This part holds a drone's satellite and compass board high over the tail, away from the motor currents, in wind, rain and 3 g landings; 120 a year. With x aft from the craft's centre and heights from the plane of its arms, it stands on a shell whose ridge falls from about 69 high at x = 182 to 49 at x = 238, with a 12 mm hole at x = 226 for the board's 3 mm lead. The 60 × 38 mm board lies at 117.5 with screws at (291, 14) and (241, -14), its egg-shaped cover is 122 × 58, centred on x = 257, with its rim at 116 and three 8 mm screw posts reaching down to 112 at (302, 0) and (231, ±16.5), and the open battery lid comes back to about x = 190 at that height.

The open lid sets the lean. The column rises from x = 214 to 245, so that the tray on top starts at x = 196 and stays clear.

Column and tray are one piece of sintered PA12. It is hollow, it has a foot shaped to the shell, and a mould would need awkward cores for 120 a year. PA12 itself doesn't disturb the compass.

The column is oval, 82 × 40 mm where it starts below the skin and 46 × 22 at the top, with walls from 1.6 mm. The wide foot gives the glue its area. An 11.4 mm spigot finds the shell's hole, and its 8 mm bore passes the lead.

The tray's floor is 2 mm thick. Two posts lift the board, a lip 2 mm high centres the cover, and three 2.5 mm holes let its screws in from below, out of the rain.

The model, in FreeCAD:

```python
"""Mast."""

import math
import FreeCAD as App
import Part
from FreeCAD import Vector

GLUE = 0.2  # bond line on the shells
WALL = 1.2
DRAFT = 0.08  # slope of the shells at their parting
SKIRT = 6  # the skins run on past the parting, where they are trimmed
BELLY = -125  # flat of the belly
HULL = [
    (-344, 5, 2, 5, 4, 4, 8, 8, 5),
    (-340, 18, 4, 17, 14, 14, 22, 22, 18),
    (-332, 30, 8, 28, 28, 24, 40, 40, 38),
    (-315, 42, 13, 38, 46, 33, 61, 61, 62),
    (-290, 54, 17, 46, 65, 42, 83, 83, 85),
    (-252, 67, 21, 53, 85, 51, 104, 104, 104),
    (-217, 76, 23, 57, 100, 57, 120, 131, 115),
    (-182, 83, 25, 60, 110, 62, 133, 159, 122),
    (-120, 91, 27, 64, 121, 67, 146, 196, -BELLY),
    (-50, 95, 30, 66, 127, 69, 153, 237, -BELLY),
    (0, 94, 32, 66, 128, 68, 154, 260, -BELLY),
    (50, 90, 33, 63, 127, 66, 154, 240, -BELLY),
    (120, 81, 33, 54, 121, 59, 147, 204, -BELLY),  # rear of the belly
    (182, 69, 32, 43, 108, 50, 131, 172, 110),
    (217, 59, 31, 35, 96, 43, 115, 147, 90),
    (238, 49, 29, 27, 83, 37, 100, 114, 74),
    (254, 40, 26, 21, 69, 31, 85, 85, 59),
    (267, 29, 20, 17, 46, 19, 60, 60, 41),
    (278, 16, 9, 12, 20, 11, 29, 29, 19),
    (283, 5, 2, 5, 4, 4, 8, 8, 5),
]
STRAKE_TOP = 26  # the strakes' thickness near their edge
FIN_Y, FIN_W, FIN_SWEEP, FIN_FROM, FIN_TO = 76, 20, 10, 180, 250  # the shoulders end in two tail fins
GASKET_T = 2
MAST = [(214, 34, 41, 20), (221, 56, 33, 15), (229, 76, 26, 12), (238, 95, 23, 11), (245, 111, 23, 11)]  # x, height, half-length, half-width
MAST_WALL, MAST_HOLE_X, MAST_HOLE = 1.6, 226, 12
CAP_X, CAP_SEAM, CAP_HALF_L, CAP_HALF_W = 257, 116, 61, 29
CAP_PLAN = [(-1, 0), (-0.9, 0.5), (-0.6, 0.8), (0, 0.97), (0.6, 1), (0.9, 0.74), (1, 0)]  # in half-lengths and half-widths
CAP_TRAY = [(110, 5), (112.5, 1.2), (CAP_SEAM, 0)]  # height, inset
GNSS_H = 117.5
GNSS_X = 266
GNSS_POST_D = 5.5
GNSS_HOLES = [(25, 14), (-25, -14)]
GNSS_SCREWS = [(GNSS_X + x, y) for x, y in GNSS_HOLES]
CAP_SCREWS = [(302, 0), (231, 16.5), (231, -16.5)]
CAP_FLOOR = 112
CAP_PILOT = 1.7


def mirrored(half):
    """The whole outline from its half on the +y side."""
    return half + [(p[0], -p[1], *p[2:]) for p in half[::-1] if p[1]]


def even(rows, count):
    """Rows on smooth curves through the given ones, closer together toward both ends."""
    steps = [math.hypot(b[0] - a[0], 0.8 * max(abs(v - u) for u, v in zip(a[1:], b[1:]))) for a, b in zip(rows, rows[1:])]
    rates = [[(v - u) / h for u, v in zip(a, b)] for a, b, h in zip(rows, rows[1:], steps)]
    slopes = [rates[0], *([2 * p * q / (p + q) if p * q > 0 else 0 for p, q in zip(a, b)] for a, b in zip(rates, rates[1:])), rates[-1]]
    out = []
    for i in range(count):
        u = i / (count - 1)
        s, k = sum(steps) * (u - 0.8 * math.sin(math.tau * u) / math.tau), 0
        while k < len(steps) - 1 and s > steps[k]:
            s, k = s - steps[k], k + 1
        t, h = s / steps[k], steps[k]
        out.append([(1 + 2 * t) * (1 - t) ** 2 * a + t * (1 - t) ** 2 * h * p + t * t * (3 - 2 * t) * b + t * t * (t - 1) * h * q for a, b, p, q in zip(rows[k], rows[k + 1], slopes[k], slopes[k + 1])])
    return out


def flank(y0, h0, hull, tip, edge):
    """From the shoulder down to the parting: a plain cheek, which grows into the strake."""
    span = max(tip - hull, 0)
    t = min(span / 50, 1)
    grown, root = t * t * (3 - 2 * t), edge + 0.08 * min(span, 100)
    cheek = [(y0 + (hull - y0) * a, h0 * b) for a, b in ((0.36, 0.82), (0.6, 0.66), (0.76, 0.5), (0.86, 0.35), (0.93, 0.21))]
    strake = [((y0 + hull) / 2, (h0 + root) / 2 + 2), (hull - 3, root + 1), (hull + 0.2 * span, root - 0.01 * span), (tip - 0.2 * span - 14, edge), (tip - 5, edge - 6)]
    return [(a[0] + (b[0] - a[0]) * grown + span * (1 - grown) * k / 4, a[1] + (b[1] - a[1]) * grown) for k, (a, b) in enumerate(zip(cheek, strake))]


def cage(row):
    """Control points of one cross-section of the upper skin."""
    x, spine, spine_w, deck, shoulder_y, shoulder, hull, tip, _ = row
    k = min(hull / 120, 1)
    valley = min(1.6 * spine_w, 0.68 * shoulder_y)
    half = [(0.22 * valley, spine), (0.57 * valley, deck + 0.4 * (spine - deck)), (valley, deck), ((valley + shoulder_y) / 2 - 4 * k, (deck + shoulder) / 2), (shoulder_y - 8 * k, shoulder + k), (shoulder_y + 6 * k, 0.95 * shoulder)]
    half += flank(*half[-1], hull, tip, STRAKE_TOP)
    half += [(max(tip, hull) - DRAFT * h, h) for h in (min(3 * k, half[-1][1] / 2), -2, -SKIRT)]
    swept = FIN_SWEEP * min(max((x - FIN_FROM) / (FIN_TO - FIN_FROM), 0), 1) ** 2
    half = [(x + swept * math.exp(-(((y - FIN_Y) / FIN_W) ** 2)), y, h) for y, h in half]
    return [Vector(x, -y, h) for x, y, h in half[::-1]] + [Vector(*p) for p in half]


def loft(wires):
    return Part.makeLoft(wires, True, False, False, 8)


def skin(out=0.0):
    """All that lies within a surface `out` outside the upper skin."""
    net, wires = [cage(row) for row in even(HULL, 64)], []
    for i, row in enumerate(net):
        before, after, points = net[max(i - 1, 0)], net[min(i + 1, len(net) - 1)], []
        for j, p in enumerate(row):
            across = (row[j + 1] - p if j < len(row) - 1 else p - row[j - 1]).normalize() + (p - row[j - 1] if j else row[1] - p).normalize()
            q = p + (after[j] - before[j]).cross(across).normalize() * (out / math.sqrt(across.Length / 2))
            x = q.x if 0 < i < len(net) - 1 else row[0].x + (out if i else -out)
            h = q.z if 0 < j < len(row) - 1 else -SKIRT
            points.append(Vector(x * (1 - DRAFT * min(h, 20) / 250), q.y, h))
        knots = [float(k) for k in range(len(points) - 2)]
        mults = [4] + [1] * (len(knots) - 2) + [4]
        curve = Part.BSplineCurve()
        curve.buildFromPolesMultsKnots(points, mults, knots, False, 3)
        wires.append(Part.Wire([curve.toShape(), Part.LineSegment(points[-1], points[0]).toShape()]))
    return loft(wires)


def cap_section(h, inset):
    points = [Vector(CAP_X + x * (CAP_HALF_L - 1.4 * inset), y * (CAP_HALF_W - inset), h) for x, y in mirrored(CAP_PLAN)]
    curve = Part.BSplineCurve()
    curve.interpolate(Points=points, PeriodicFlag=True, Parameters=[float(k) for k in range(len(points) + 1)])
    return Part.Wire([curve.toShape()])


def mast_section(x, h, a, b):
    return Part.Wire([Part.Ellipse(Vector(x, 0, h), a, b).toShape()])


room = loft([mast_section(x, h + (1.5 if h > 100 else 0), a - 1.3 * MAST_WALL, b - MAST_WALL) for x, h, a, b in MAST])
room = room.cut(skin(GASKET_T + WALL))

mast = loft([mast_section(*row) for row in MAST])
mast = mast.cut(skin(GLUE))
mast = mast.fuse(Part.makeCylinder(MAST_HOLE / 2 - 0.3, 14, Vector(MAST_HOLE_X, 0, 48)))  # spigot into the shell
mast = mast.fuse(loft([cap_section(*row) for row in CAP_TRAY]))
lip = Part.Face(cap_section(CAP_SEAM, MAST_WALL + 0.3)).extrude(Vector(0, 0, 2))  # lip that centres the cap
mast = mast.fuse(lip).removeSplitter()
mast = mast.cut(Part.Face(cap_section(CAP_FLOOR, MAST_WALL + 2)).extrude(Vector(0, 0, 8)))
mast = mast.cut(room)
mast = mast.cut(Part.makeCylinder(MAST_HOLE / 2 - 2, 22, Vector(MAST_HOLE_X, 0, 45)))
for x, y in GNSS_SCREWS:
    mast = mast.fuse(Part.makeCylinder(GNSS_POST_D / 2, GNSS_H - CAP_FLOOR + 0.5, Vector(x, y, CAP_FLOOR - 0.5)))
mast = mast.removeSplitter()
for x, y in GNSS_SCREWS:
    mast = mast.cut(Part.makeCylinder(CAP_PILOT / 2, 5.6, Vector(x, y, GNSS_H - 5.6)))
for x, y in CAP_SCREWS:
    mast = mast.cut(Part.makeCylinder(1.25, 3, Vector(x, y, CAP_FLOOR - 3)))

result = mast
Part.show(result)
```
